- The undriven pivot of a robot wrist: it joins the tilting body to a ball bearing in the fork round it.
- Datum: the body's side face, which has a Ø56 mm bore, 12.5 mm deep, open to a motor room behind.
- The fork's inner face is 2 mm away. The part can only come in from outside, through an opening of Ø60.5 mm there.
- Bearing: 6908, 40 × 62 × 12 mm. Its inner ring starts 4.3 mm from the datum.
- A motor cable passes along the axis in a liner of Ø20 mm outside.
- Load: up to 1.6 kN across the bearing, from either side.
- It must come out again when the wrist is overhauled.
- 40 a year; metal dust outside the seals.

The way in decides the largest diameter. A collar of Ø60 mm just passes the fork's 60.5 mm opening, and still stands 2 mm proud of the 56 mm bore all round. The part is pressed in until this collar seats on the body, so its depth needs no measuring.

Behind the collar a plug of Ø56.08 mm, 7 mm long, holds by its press fit and stays clear of the motor room. Ahead of it a Ø45 mm shoulder ends at 4.3 mm and carries only the bearing's inner ring. The seat is Ø40.01 mm and 12 mm long.

The 20 mm bore takes the cable's liner. Enough steel remains: 1.6 kN acts some 8 mm from the collar and bends the section with under 2 MPa.

It is turned from C45 in one piece. Two M5 threads on a 30 mm circle in its end take a puller, since nothing else could grip it.

The model, in FreeCAD:

```python
"""Trunnion."""

import math
import FreeCAD as App
import Part
from FreeCAD import Vector

PITCH = {3: 0.5, 4: 0.7, 5: 0.8, 6: 1, 8: 1.25, 10: 1.5, 12: 1.75, 16: 2}


def ring(pcd, count, start=0, centre=(0, 0)):
    turns = [math.radians(start + 360 * k / count) for k in range(count)]
    return [(centre[0] + pcd / 2 * math.cos(a), centre[1] + pcd / 2 * math.sin(a)) for a in turns]


FORK_GAP = 46
BEARING_Y, J5_BEARING = -FORK_GAP - 2.3, (40, 62, 12)  # the outer ring of the 6908 floats 0.3 each way
BODY_Y = 44
TRUNNION_D = 56
TRUNNION_BORE = 20
TRUNNION_COLLAR_D = 60
PULLER_HOLES = ring(30, 2)


def turned(*profile):
    """A body of revolution about Z through (diameter, z)."""
    points = [Vector(d / 2, 0, z) for d, z in profile]
    face = Part.Face(Part.makePolygon(points + points[:1]))
    return face.revolve(Vector(0, 0, 0), Vector(0, 0, 1), 360)


def drill(face, depth, d, at):
    way = Vector(0, 0, math.copysign(1, depth))
    return [Part.makeCylinder(d / 2, abs(depth), Vector(x, y, face), way) for x, y in at]


def tap(face, depth, m, at):
    """Blind threads, drilled three pitches deeper; depth has the sign of its way along the axis."""
    threads = drill(face, depth, m, at)
    cores = drill(face, depth + math.copysign(3 * PITCH[m], depth), round(m - PITCH[m] + 0.001, 1), at)
    return threads + cores


def make_trunnion():  # pressed in until its collar seats on the wrist body
    plug, collar, face, (d, _, width) = -7, FORK_GAP - BODY_Y, -BEARING_Y - BODY_Y, J5_BEARING
    body = turned((TRUNNION_BORE, plug), (TRUNNION_D - 1, plug), (TRUNNION_D + 0.08, plug + 1), (TRUNNION_D + 0.08, 0),
                  (TRUNNION_COLLAR_D, 0), (TRUNNION_COLLAR_D, collar), (d + 5, collar), (d + 5, face),
                  (d + 0.01, face), (d + 0.01, face + width - 0.5), (d - 1, face + width), (TRUNNION_BORE, face + width))
    for hole in tap(face + width, -10, 5, PULLER_HOLES):  # for a puller
        body = body.cut(hole)
    return body.removeSplitter()


result = make_trunnion()
Part.show(result)
```
